On top of each leg of a toy robot sits a cap. As the leg rises, the cap tips the head over to the other side.

Positions are from the robot's centre line and the height of its drive shaft:
- The leg ends in a tab 10 long fore and aft, 3 thick and 3 high, 30.2 out from the centre line. The tab's root travels between 65.5 and 83.5 above the shaft.
- The head is 45 wide, weighs 17 g and rocks on a pivot on the centre line, 76.5 high. Its flat underside is 7 above the pivot. It lies over by up to 16 degrees to either side.
- The cap must push it past upright, so that it falls the rest of the way.
- The torso's top is 16.5 wide to each side, and the cap passes beside it.
- 40,000 needed yearly, for indoor toys.

To tip the head, the cap has to get under its edge, 22.5 from the centre line, while the leg stands at 30.2. So the cap is lopsided: 12 mm inward of the tab's centre and 4 outward. Its inner edge is then at 18.2, which puts 4.3 mm under the head and clears the torso by 1.7.

In 3 mm plywood its top rises to 86.5, which is 10 above the pivot. The head's underside must then pass over the inner edge: (10 - 7.1)/18.2 is the tangent of 9 degrees. That is well past upright, and the head's weight finishes the swing.

The cap is laser-cut, 16 x 22 with corners of radius 3. Its slot is 9.9 x 3.2: 0.1 short, to grip the tab along its length, and 0.2 wide, for scatter in the sheet. Outside the slot 2.4 mm of wood remains. Lifting 17 g hardly loads it.

CAD program (CadQuery, mm):

```python
"""Shoulder cap. Origin in its slot. The wide side reaches under the head and lifts it."""

import cadquery as cq

PLY = 3  # sanded sheet, within 0.15
PLY_PLAY = 0.2  # a slot is this much wider than the sheet, whose thickness scatters
GRIP = 0.1  # a slot is this much shorter than its tab
EDGE_R = 3  # the cap's corners
WIDE_TAB = 10
CAP_L, CAP_W, CAP_OUT = 22, 16, 2.5


def tab_slot(length, rotation=0):
    """The slot for a tab of that length, as a cutter through the sheet, along x unless turned."""
    return (
        cq.Workplane("XY")
        .rect(length - GRIP, PLY + PLY_PLAY)
        .extrude(PLY)
        .rotate((0, 0, 0), (0, 0, 1), rotation)
    )


cap = (
    cq.Workplane("XY")
    .center(PLY / 2 + CAP_OUT - CAP_W / 2, 0)
    .rect(CAP_W, CAP_L)
    .extrude(PLY)
    .edges("|Z")
    .fillet(EDGE_R)
    .cut(tab_slot(WIDE_TAB, 90))
)

result = cap
```
